People must not touch the hot exhaust tube of a fogging robot, so it needs a guard that still lets the heat out. The tube is 60 mm across. At each end of the guarded length a ring offers a spigot, 78.6 mm across and 10 mm long, and their shoulders stand 386 mm apart. Two liquid nozzles rise from the tube through the guard on the robot's left: one 312 mm from the rear shoulder and 9° above level, the other at 364 mm and 7° below. Each has a hexagon of 14 mm across flats. A sideways knock at the front end reaches about 32 N before the turret gives way. Rain and disinfectant wet the outside. 30 are needed a year.

I roll it from 1 mm 304 sheet and weld one seam along the bottom, out of sight. Perforated stock sheet would do, but its holes would run through the seam and the ends. A laser cuts the slots exactly where I want them, with no tool to pay for.

The shell is 81 mm outside. Its 79 mm bore slips over both spigots with 0.2 mm all round, and leaves 9.5 mm of air round the hot tube.

The slots are 4.5 mm wide, too narrow for a finger, and 9 mm long. They stand in 24 columns, 20 mm apart along the barrel, and both ends stay plain where the spigots sit. The nozzles pass through two 19 mm holes: their hexagons measure 16.2 mm over the corners, so a little over 1 mm is left. Slots that would crowd these holes are left out, so the sheet between them stays whole.

CAD program (CadQuery, mm):

```python
"""Barrel guard. Its rear end lies on z = 0 and z runs forward; x points to the robot's left, y up.
GUARD_Y and the first figure of each nozzle are measured rearward from the robot's front plate."""

from math import cos, hypot, radians, sin
import cadquery as cq

SKIN_T = 1
GUARD_D = 81
GUARD_Y = (126, 512)
PERF_W, PERF_L, PERF_PITCH, GUARD_COLUMNS = 4.5, 9, 20, 24
NOZZLES = ((200, 9), (148, -7))


def polar(r, angle):
    return r * cos(radians(angle)), r * sin(radians(angle))


def radial(r, angle, z):
    return cq.Location(cq.Plane(origin=(*polar(r, angle), z), xDir=(0, 0, 1), normal=(*polar(1, angle), 0)))


def perforated(shell, r, holes):
    """Slots through a rolled shell, at (angle, z)."""
    punch = cq.Workplane("XY", origin=(0, 0, -SKIN_T - 1)).slot2D(PERF_L, PERF_W).extrude(SKIN_T + 2).val()
    return cq.Workplane(obj=shell.val().cut(*[punch.moved(radial(r, a, z)) for a, z in holes]))


GUARD_L, GUARD_PORT = GUARD_Y[1] - GUARD_Y[0], 19
GUARD_PORTS = [(a, GUARD_Y[1] - y) for y, a in NOZZLES]
GUARD_HOLES = [(a, z) for a in [(k + 0.5) * 360 / GUARD_COLUMNS - 90 for k in range(GUARD_COLUMNS)] for z in range(20, GUARD_L - 30, PERF_PITCH)
               if all(hypot(radians(a - b) * GUARD_D / 2, z - c) > GUARD_PORT / 2 + 6 for b, c in GUARD_PORTS)]

tube = cq.Workplane("XY").circle(GUARD_D / 2).circle(GUARD_D / 2 - SKIN_T).extrude(GUARD_L)
guard = perforated(tube, GUARD_D / 2, GUARD_HOLES)

port = cq.Workplane("XY").circle(GUARD_PORT / 2).extrude(5, both=True).val()
for a, z in GUARD_PORTS:
    guard = guard.cut(cq.Workplane(obj=port.moved(radial(GUARD_D / 2, a, z))))

result = guard
```
